On each side of a foot-clamped sheet-metal folder, a vertical pull rod draws the clamping beam down, and a knob on the rod's end passes on that pull and sets the gap for sheet up to 2 mm thick. The rod has an M20 x 2.5 thread and stands 47 mm above a hardened washer, 44 mm across with a 21 mm hole, on which the knob bears; from there the knob must still go 1.5 mm lower. It carries 14.5 kN when the jaw is clamped, is turned with one hand against about 5 N m when it isn't, has free space above and around it, works in an unheated shop, and is needed 1,000 times a year.

Two jobs shape this knob: a foot that bears 14.5 kN and a head that a hand can turn. The foot is 44 mm across, the same as the washer, and presses on it with 14,500 / (π / 4 × (44² − 21²)) = 12 N/mm². It turns on that face at every setting, so it is hardened and ground, and C45 takes the hardening. The first 4 mm of the hole are opened to 21 mm, which keeps the thread out of the hardened zone.

The M20 thread ends 50 mm up, so the rod's 47 mm and the further 1.5 mm go in before it bottoms. 

The head is 78 mm across: 5 N m then takes 5 / 0.039 = 128 N at the rim. Two knurled bands, 8 mm wide, give the hold. The stem lifts the head 41 mm above the washer, so fingers fit underneath. It is turned from a sawn billet.

The part in build123d (millimetres):

```python
"""Clamp knob. Two knurled bands with a waist between them, on a stem tapped M20."""

import math
from build123d import *

COVE_R = 1  # in turned shoulders and waists
PITCH = {6: 1, 8: 1.25, 10: 1.5, 12: 1.75, 16: 2, 20: 2.5}
WASHER_ID = 21
ROD_D = 20
KNOB_D, KNOB_H, KNOB_HEAD, KNOB_STEM, KNOB_BAND, KNOB_WAIST, KNOB_EDGE, KNOB_THREAD = 78, 68, 27, 44, 8, 73, 1.5, 50
KNOB_MOUTH = 4  # keeps the thread out of the hardened foot
HANGING = (Align.CENTER, Align.CENTER, Align.MAX)


def tapped_hole(d, depth, pitch=None):
    """A blind thread at the current locations, drilled three pitches deeper."""
    pitch = pitch or PITCH[d]
    Cylinder(d / 2, depth, align=HANGING, mode=Mode.SUBTRACT)
    Cylinder(round(d - pitch, 1) / 2, depth + 3 * pitch, align=HANGING, mode=Mode.SUBTRACT)


def turned(*points):
    """Revolves the half section (radius, z) about z."""
    with BuildSketch(Plane.XZ) as section:
        Polygon(*points, align=None)
    revolve(section.sketch, Axis.Z)


def circles(part, radius):
    """Its round edges of this radius, from the lowest up."""
    return part.edges().filter_by(GeomType.CIRCLE).filter_by(lambda edge: math.isclose(edge.radius, radius)).sort_by(Axis.Z)


stem, rim, waist, under = KNOB_STEM / 2, KNOB_D / 2, KNOB_WAIST / 2, KNOB_H - KNOB_HEAD
with BuildPart() as knob:
    turned((0, 0), (stem, 0), (stem, under), (rim, under), (rim, under + KNOB_BAND), (waist, under + KNOB_BAND),
           (waist, KNOB_H - KNOB_BAND), (rim, KNOB_H - KNOB_BAND), (rim, KNOB_H), (0, KNOB_H))
    rims = circles(knob, rim)
    chamfer([rims[0], rims[-1]], KNOB_EDGE)
    fillet([*circles(knob, waist), circles(knob, stem)[-1]], COVE_R)
    with Locations(Plane((0, 0, 0), z_dir=(0, 0, -1))):
        tapped_hole(ROD_D, KNOB_THREAD)
        Hole(WASHER_ID / 2, KNOB_MOUTH)

result = knob.part
```
